- Seat that locates a wafer pod on one round-ended, 12 mm pin of a load port or robot fork. Three seats, pointing at the pod's axis, carry the pod.
- Datum: the seat's centre, and the port plane at the pins' feet; sizes in mm.
- Seat form: 90° V, apex at height 14.5. Port and fork pins stand on its centreline, 14 either side of centre at the front seats and 12 at the rear one.
- Worst load, rear seat: 0.455 x 175 N clamp (11 behind the axis) + 0.4 x 81 N pod = 112 N.
- Coupling plate above: underside at 16, 3 thick, with 3.25 holes 21 either side along the centreline. Two bosses end at height 9, 19 to each side, with pilots for 3.5 mm screws.
- Plate walls stand 26 to each side and 30 from centre lengthways. Stay at least 1 above the port.
- Pins wear the seat, and static drains through it.
- Washed in water, dried at 60 °C; 150,000 a year.

The pins rub here at every docking and are also the path to earth. A separate piece in dissipative PEEK suits both, and two screws free it when it is worn.

The V is 52 long at its mouth. A pin 14 off centre then still has 26 - 14 = 12 from its own centre to the end, so one groove serves port and fork. The mouth is 25 wide and takes in a 12 mm pin that arrives up to 6.5 off line.

At 112 N each flank sees 112 / (2 x cos 45°) = 79 N. The flank walls are 2.5 thick, and end walls of about the same thickness tie them together. The ridge above the apex is flat and bears on the plate.

Two 3 mm pegs set the direction. The screw heads sit in recessed ears, above the groove's mouth and clear of the port.

It is injection moulded and parted at the mouth. The flanks release by their own slope, and the gate is on an end wall, away from the pins.

The model, in CadQuery:

```python
"""Coupling groove."""

from math import radians, tan
import cadquery as cq

DRAFT = 1
PLATE = 3
PAD_Z = 2
CLEAR = 4.4
DECK_Z = 19
APEX_Z = 14.5
GROOVE_L = 52
GROOVE_EAR = 19
EAR_Z = 9
GROOVE_PEG = 21
PEG_D = 3
DECK_UNDER = DECK_Z - PLATE


def drafted(width, height, z0, z1, draft=DRAFT):
    """A pad, rib or pocket with that outline at z0, that narrows toward z1."""
    return cq.Workplane("XY", origin=(0, 0, z0)).rect(width, height).extrude(z1 - z0, taper=draft)


def section(length, *points):
    """A bar of that section, centred on the plane."""
    return cq.Workplane("YZ").polyline(points).close().extrude(length / 2, both=True)


def turned(*points):
    """A solid of revolution through (r, z) points."""
    return cq.Workplane("XZ").polyline(points).close().revolve(360, (0, 0), (0, 1))


def boss(d, z0, z1, draft=DRAFT):
    """A round boss or pocket, d across at z0, that narrows toward z1."""
    top = d / 2 - abs(z1 - z0) * tan(radians(draft))
    return turned((0, z0), (d / 2, z0), (top, z1), (0, z1))


half = APEX_Z - PAD_Z
groove = (
    section(2 * GROOVE_L, (-half - 3.5, PAD_Z), (half + 3.5, PAD_Z), (2, DECK_UNDER), (-2, DECK_UNDER))
    .intersect(drafted(GROOVE_L + 5, 2 * half + 5, PAD_Z, DECK_UNDER, 3))
    .union(drafted(2.5, 2 * GROOVE_EAR, PAD_Z, EAR_Z))
)

bore = cq.Workplane("XY", origin=(0, 0, PAD_Z)).circle(CLEAR / 2).extrude(EAR_Z - PAD_Z)
for y in (GROOVE_EAR, -GROOVE_EAR):
    groove = (
        groove.union(boss(11.5, PAD_Z, EAR_Z).translate((0, y, 0)))
        .cut(boss(7.2, PAD_Z, EAR_Z - PLATE).translate((0, y, 0)))
        .cut(bore.translate((0, y, 0)))
    )

peg = turned(
    (0, DECK_UNDER),
    (PEG_D / 2, DECK_UNDER),
    (PEG_D / 2, DECK_Z - 1),
    (PEG_D / 2 - 0.5, DECK_Z - 0.5),
    (0, DECK_Z - 0.5),
)
for x in (GROOVE_PEG, -GROOVE_PEG):
    groove = groove.union(peg.translate((x, 0, 0)))

vee = section(2 * GROOVE_L, (-half, PAD_Z), (half, PAD_Z), (0, APEX_Z))
groove = groove.cut(vee.intersect(drafted(GROOVE_L, 4 * half, PAD_Z, DECK_UNDER, 3)))

result = groove
```
